Four upright fork ribs push against the back of a stacker's carriage near the bottom. I need the cross member that takes this push to the two side plates; the ribs will be notched to suit it.

Datum: x from the middle, y rearward from the mast's front, z from the forks' top. The side plates' inner faces are at x ±281. The ribs are 15 thick, at x ±118 and ±262. At the rated load each pushes rearward with 10 kN and down with 2 kN. The member's middle should be at z 70. It has room from y -14 to 45 and from z 35 to 150: sensor leads rise in front of it, and the drag chain hangs behind it.

It also pulls the wire of the height encoder. The wire hangs at x 70, y 64; its M6 eye stands 20 mm out of its seat and screws in from the rear at z 70.

Welded joints are fine. 200 a year, used indoors.

The member is a beam between the side plates, loaded mostly rearward and a little downward. Taken as freely supported, it bends most between the inner ribs, which stand 163 mm from the ends; the outer ones stand 19 mm from them. That makes 10 kN x (163 + 19) = 1.82 kNm rearward and 0.36 downward.

A solid 40 mm square bar has 10,667 mm3 either way: 171 + 34 = 205 MPa at the corner, against 345 for S355 of this thickness. The eye's thread lies in this stretch, in the rear face, which is in tension. It leaves 9,460 mm3 against the rearward push: 192 + 34 = 226 MPa, which still holds. A 30 mm bar would reach 485 MPa and yield. The welded ends relieve it further.

Square bar suits the job: it offers flat faces to the ribs' notches and to the side plates, and is simply sawn to 562 mm.

The eye's seat has to be at y 44, so the bar lies from y 4 to 44. One blind M6 thread, 14 mm deep, is tapped in the middle of its rear face at x 70. No other machining is needed.

The model, in CadQuery:

```python
"""Lower carriage bar. The origin is the middle of its front face, at x 0, y 4, z 70 from the brief's datum."""

import cadquery as cq

PITCH = {3: 0.5, 4: 0.7, 5: 0.8, 6: 1, 8: 1.25, 10: 1.5, 12: 1.75}
CHEEK_X = 296
CHEEK_T = 15
PLATE_X = CHEEK_X - CHEEK_T
BAR = 40
WIRE_X = 70


def core_depth(d, depth):
    """How deep the tap drill's full diameter goes for a blind thread."""
    return depth + 3 * PITCH[d]


def tapped(body, d, depth, places):
    """Blind threads, each with its tap drill's hole and point."""
    core, floor = (d - PITCH[d]) / 2, core_depth(d, depth)
    tool = (
        cq.Workplane("XY")
        .polyline([(0, 0), (d / 2, 0), (d / 2, -depth), (core, -depth), (core, -floor), (0, -floor - 0.6 * core)])
        .close()
        .revolve(360, (0, 0), (0, 1))
    )
    for place in places:
        body = body.cut(tool.translate(place))
    return body


d = 6
places = [(WIRE_X, BAR, 0)]

bar = cq.Workplane("XY").box(2 * PLATE_X, BAR, BAR, centered=(True, False, True))
bar = tapped(bar, d, 14, places)

result = bar
```
